Design the lid for an electronics case that stands under a removable deck in a UAV. Condensation and a little rain can drip on it, and the board inside must stay dry.

Datum: the middle of the case's rim, z up. The rim is a flange of 134 x 91 mm, 1.5 mm thick, with 4 mm corners. It takes 2.9 mm tapping screws at x ±63, y ±36. Seven leads rise through two rubber grommets, which need 20 mm holes and a seat 8 to 9 mm thick. Each grommet has an open bore of 16 mm, for one lead of 7 mm and two or three of 3 mm. To suit the plugs below, their centres lie at x -12, y -31 and x 8, y 19.

There is 30 mm of free height above the rim, and 5 mm of free width round it. The lid carries no load but the pull of the leads, at -10 to 55 °C. We build 30 a year.

Water gets in at two places: along the rim and down the leads. The shape deals with the rim, so no gasket is needed there. At the leads it keeps out only the water that lies on the lid, and silicone in the grommets keeps out the rest.

At the rim, a 1 mm skirt hangs 4 mm down, with 0.3 mm of room round the flange. It ends 2.5 mm below the flange, so drips fall off outside the joint. At the leads, the grommets sit in collars 24 mm across that stand 7 mm above the lid, higher than any water that can lie on it. Collar and plate together are 8.5 mm thick, which is what the grommets need.

Collars alone would still let in drips that fall on a grommet or run down its leads, since the leads fill less than a third of its bore. So once the leads are plugged in and the lid is screwed down, both bores are filled from above with neutral-curing silicone, at least 5 mm deep, all round and between the leads. It must cure before the aircraft flies. It also holds the leads fast in the lid, so whoever opens the case picks it out first, and fills the bores afresh afterwards.

The plate is 1.5 mm, with four 3.2 mm holes for the screws. Skirt and collars point opposite ways, so milling would take two settings and waste most of a block. At this number I sinter the lid in PA12, which takes the heat and the damp.

The part in CadQuery (millimetres):

```python
"""Case lid. Its skirt sheds drips, and its two grommets stand on collars, above any water that lies on it. Silicone fills their bores round the leads."""

import cadquery as cq

CASE_ROOM = (116, 88)
CASE_WALL = 1.5
CASE_SCREWS = (126, 72)
LID_SKIRT, LID_COLLAR, LID_WAYS = 4, 7, {"signals": (-12, -31), "supply": (8, 19)}  # each collar is named for its thickest cable
CABLE_HOLE = 20

LID_GROMMETS = list(LID_WAYS.values())


def case_rim(first, last, margin=0.0):
    """The case's rounded outline, grown by margin, from height first to last."""
    half, length = CASE_SCREWS[0] / 2 + 4 + margin, CASE_ROOM[1] / 2 + CASE_WALL + margin
    return (
        cq.Workplane("XY", origin=(0, 0, first))
        .rect(2 * half, 2 * length)
        .extrude(last - first)
        .edges("|Z")
        .fillet(4 + margin)
    )


collars = (
    cq.Workplane("XY", origin=(0, 0, CASE_WALL))
    .pushPoints(LID_GROMMETS)
    .circle((CABLE_HOLE + 4) / 2)
    .extrude(LID_COLLAR)
)
bores = (
    cq.Workplane("XY")
    .pushPoints(LID_GROMMETS)
    .circle(CABLE_HOLE / 2)
    .extrude(CASE_WALL + LID_COLLAR + 1)
)
screw_holes = (
    cq.Workplane("XY")
    .rarray(CASE_SCREWS[0], CASE_SCREWS[1], 2, 2)
    .circle(3.2 / 2)
    .extrude(CASE_WALL + 1)
)

lid = (
    case_rim(-LID_SKIRT, CASE_WALL, 0.3 + 1)
    .cut(case_rim(-LID_SKIRT, 0, 0.3))
    .union(collars)
    .cut(bores)
    .cut(screw_holes)
)

result = lid
```
